An oval pneumatic piston needs one ring that seals in both directions.

- Bore: 96 x 35 mm with round ends. Its flat walls may spread by up to 0.2 mm under pressure.
- Groove in the piston: floor 88.4 x 27.4 mm, 6 mm long. The piston's rim is 0.5 mm inside the bore.
- The tube is pushed over the fitted ring. Its mouth is 98.2 x 37.2 mm, narrowing to the bore in 3 mm.
- Pressure 4 to 6 bar on either side in turn; stroke 40 mm at about 40 mm/s.
- Greased, in ordinary factory air.
- Quantity: 1,200 a year.

An O-ring of this shape would need a hard squeeze to stay on long flat walls that move away from it, and that means friction. Lips that air can spread follow the wall better, so the ring has two, one facing each side.

It is moulded in NBR. The mould parts between the lips, so no flash lies on a sealing edge.

The section is 4.6 mm high in a 3.8 mm gland, an interference of 0.8 mm that covers the 0.2 mm of spread. A groove about 1 mm deep in each end face lets air in behind the lip. At 4.8 mm long, the ring leaves 1.2 mm of the groove free for air to reach it.

The waist between the lips stands 3.4 mm from the ring's inside, which leaves it 0.4 mm clear of the bore. A waist of 4.14 mm, nine tenths of the lips' height, would be squeezed by 0.34 mm and would rub, with the mould's flash on it.

The inside is 87.8 x 26.8 mm, so the ring is stretched by 0.3 mm a side on to the floor and stays there. The fitted lips measure 97.6 x 36.6 mm and enter the tube's mouth with 0.3 mm to spare a side.

The model, in CadQuery:

```python
"""Piston seal. Two lips, one for each side of the piston; the groove behind each lets the air spread it."""

import cadquery as cq

TUBE_W, TUBE_T = 103, 42
TUBE_WALL = 3.5  # the extrusion is cold-drawn over a mandrel to a bore of H11
BORE_W, BORE_T = TUBE_W - 2 * TUBE_WALL, TUBE_T - 2 * TUBE_WALL
SEAL_L = 4.8
SEAL_HIGH = 4.6
SEAL_WAIST = 3.4  # between the lips; it stays 0.4 clear of the bore, which leaves room for the mould's flash
SEAL_GRIP = 0.3
SEAL_GROOVE_DEPTH = 3.8


def oval_ring(width, thick, section):
    """A section (outward, up) carried round an oval line."""
    start = cq.Plane(origin=((width - thick) / 2, -thick / 2, 0), xDir=(0, -1, 0), normal=(-1, 0, 0))
    straight = cq.Workplane(start).polyline(section).close().extrude(width - thick)
    bend = cq.Workplane(start).polyline(section).close().revolve(180, (-thick / 2, 0), (-thick / 2, 1))
    ring = straight.union(bend)
    return ring.union(ring.rotate((0, 0, 0), (0, 0, 1), 180))


SEAL_ROOT = tuple(size - 2 * (SEAL_GROOVE_DEPTH + SEAL_GRIP) for size in (BORE_W, BORE_T))
SEAL_LIP_Z = 0.4 * SEAL_L

half = [(0, 0.5), (0.3, 0.5), (0.5, 0.3), (0.7, 0.5), (0.92, 0.5), (1, SEAL_LIP_Z / SEAL_L), (SEAL_WAIST / SEAL_HIGH, 0.15)]
outline = [(u * SEAL_HIGH, v * SEAL_L) for u, v in half]
section = [(u, -v) for u, v in outline] + outline[::-1]

result = oval_ring(*SEAL_ROOT, section)
```
